In a direct-drive propeller motor the bell joins the magnet ring to the shaft and carries the propeller, turning at up to 4,200 rpm with a peak torque of 10 N m and 220 N of lift. Measure from the magnet ring's top face: the ring is 104 mm outside, with a recess 101 mm across and 2.2 deep; a 16 mm shim on the bearing ends 2 mm above, the 12.04 mm shaft has a 16 mm head whose underside is 9 mm above, and the propeller's flat hub sits at that height with four M4 screws at ±12 by ±7 mm that reach 6.5 mm down. Fixed windings rise 0.5 mm above the datum out to radius 47, and a bearing tower 1 mm out to radius 15; the motor flies in heat and spray, and 1,800 bells are needed a year.

Everything here depends on running true, so the bell is turned from 6061-T6, with the magnet spigot, the underside and the shaft's hole cut in one chucking.

The spigot is 100.96 mm across and 2 mm deep, which centres the ring and leaves a film for glue. The 12 mm hole presses on the shaft by 0.04 mm. Lift pushes the bell up against the shaft's head, so the press fit needn't carry it.

The middle is 7 mm thick and flat to 44 mm across, for the hub and full M4 threads. At radius 13.9 mm, 10 N m puts 180 N on each screw. From there the top slopes down to about 2.4 mm thick near the rim, where there is less to carry. The underside clears the windings by 1.5 mm and the tower by 1 mm.

Six pockets in the underside, 3 mm deep, save mass between radii 18 and 35 and leave 1.7 mm of metal at their outer ends. The 3 mm spokes left between them stir air over the windings.

The part in CadQuery (millimetres):

```python
"""Motor bell. The magnet ring's top face lies at z = 72 (BAND_TOP), and z points up to the propeller."""

import cadquery as cq

MOTOR_D = 104
BAND_TOP = 72
BELL_TOP = 81
SHAFT_D = 12
BEARING_W = 6
TOP_BEARING = 67
TOWER_TOP = TOP_BEARING + BEARING_W
BELL_UNDER = TOWER_TOP + 1
BELL_SPIGOT = 101
BELL_OUT = [(BELL_SPIGOT / 2 - 0.32, BAND_TOP - 2), (BELL_SPIGOT / 2 - 0.02, BAND_TOP - 1.7), (BELL_SPIGOT / 2 - 0.02, BAND_TOP), (MOTOR_D / 2, BAND_TOP),
            (MOTOR_D / 2, BAND_TOP + 2.5), (MOTOR_D / 2 - 2, BAND_TOP + 4), (22, BELL_TOP)]
BELL_IN = [(BELL_SPIGOT / 2 - 1.5, BAND_TOP - 2), (BELL_SPIGOT / 2 - 1.5, BELL_UNDER - 1.5), (BELL_SPIGOT / 2 - 3, BELL_UNDER), (SHAFT_D / 2, BELL_UNDER), (SHAFT_D / 2, BELL_TOP)]
BELL_POCKETS, BELL_POCKET_RADII, BELL_POCKET_DEPTH, BELL_SPOKE, BELL_POCKET_R = 6, (18, 35), 3, 3, 3.5  # the spokes between them fan the stator
HUB_SCREWS = [(x, y) for x in (-12, 12) for y in (-7, 7)]


def bell_pockets():
    plane = cq.Workplane("XY", origin=(0, 0, BELL_UNDER))
    spokes = (
        plane.polarArray(BELL_POCKET_RADII[1], 0, 360, BELL_POCKETS)
        .rect(MOTOR_D / 2, BELL_SPOKE)
        .extrude(BELL_POCKET_DEPTH)
    )
    return (
        plane.circle(BELL_POCKET_RADII[1])
        .circle(BELL_POCKET_RADII[0])
        .extrude(BELL_POCKET_DEPTH)
        .cut(spokes)
        .edges("|Z")
        .fillet(BELL_POCKET_R)
    )


bell = (
    cq.Workplane("XZ")
    .polyline(BELL_OUT + BELL_IN[::-1])
    .close()
    .revolve(360, (0, 0, 0), (0, 1, 0))
    .cut(bell_pockets())
    .faces(">Z")
    .workplane(origin=(0, 0, BELL_TOP))
    .pushPoints(HUB_SCREWS)
    .hole(4)  # M4
)

result = bell
```
